On each side of a tracked mower, the front idler wheel sits in a fork whose 50 x 50 mm shank slides fore and aft to tension the track. Design the piece that guides the shank on top of the track beam, with the shank's axis 30 mm above the beam. From the idler's working position the fork moves 45 mm back and 20 forward; a 10 mm cross pin, 205 mm behind that position and on the shank's axis, ends the travel. The fork's end plate comes back to 142 mm behind it, and the shank's tail is 290 behind it in the working position. A stone under the idler lifts it with 1.7 kN. Mud and rain get in. We need 400 a year.

A 60 x 60 x 4 box tube does this without milling. Its bore is 52 mm, which leaves 1 mm round the shank for paint and dirt, and standing on the beam it puts the axis at exactly 30 mm. The weld bead inside ordinary box tube can fill that gap and jam the shank, so order the tube with its inner bead removed. S235 welds to the beam.

Length decides how hard the shank levers on the guide. I make it 135 mm, from 145 to 280 mm behind the idler, so the end plate stops 3 mm short of it. With the fork fully forward the idler is 165 mm ahead of the mouth and 125 mm of shank is still inside. The mouth then carries 1.7 x (165 + 125) / 125, about 4 kN.

The tube is sawn square. A jig drills the pin's hole through both sides, 75 mm from the rear end, at 10.5 mm to leave room for the coat.

The model, in CadQuery:

```python
"""Fork guide. X is forward from the tube's rear end, on the shank's axis; GUIDE_X and TENSION_STOP_X count from the mower's origin, 480 behind the idler's working position."""

import cadquery as cq

TUBE = 50
GUIDE_TUBE, GUIDE_X = (60, 60, 4, 8), (200, 335)
TENSION_STOP_X = 275
PIN_HOLE = 10.5


def sawn_tube(section, length):
    """Box tube along X from 0 to length."""
    w, h, wall, r = section
    bore = (
        cq.Workplane("YZ")
        .rect(w - 2 * wall, h - 2 * wall)
        .extrude(length)
        .edges("|X")
        .fillet(r - wall)
    )
    return cq.Workplane("YZ").rect(w, h).extrude(length).edges("|X").fillet(r).cut(bore)


pin_hole = (
    cq.Workplane("XZ")
    .center(TENSION_STOP_X - GUIDE_X[0], 0)
    .circle(PIN_HOLE / 2)
    .extrude(TUBE, both=True)
)

guide = sawn_tube(GUIDE_TUBE, GUIDE_X[1] - GUIDE_X[0]).cut(pin_hole)

result = guide
```
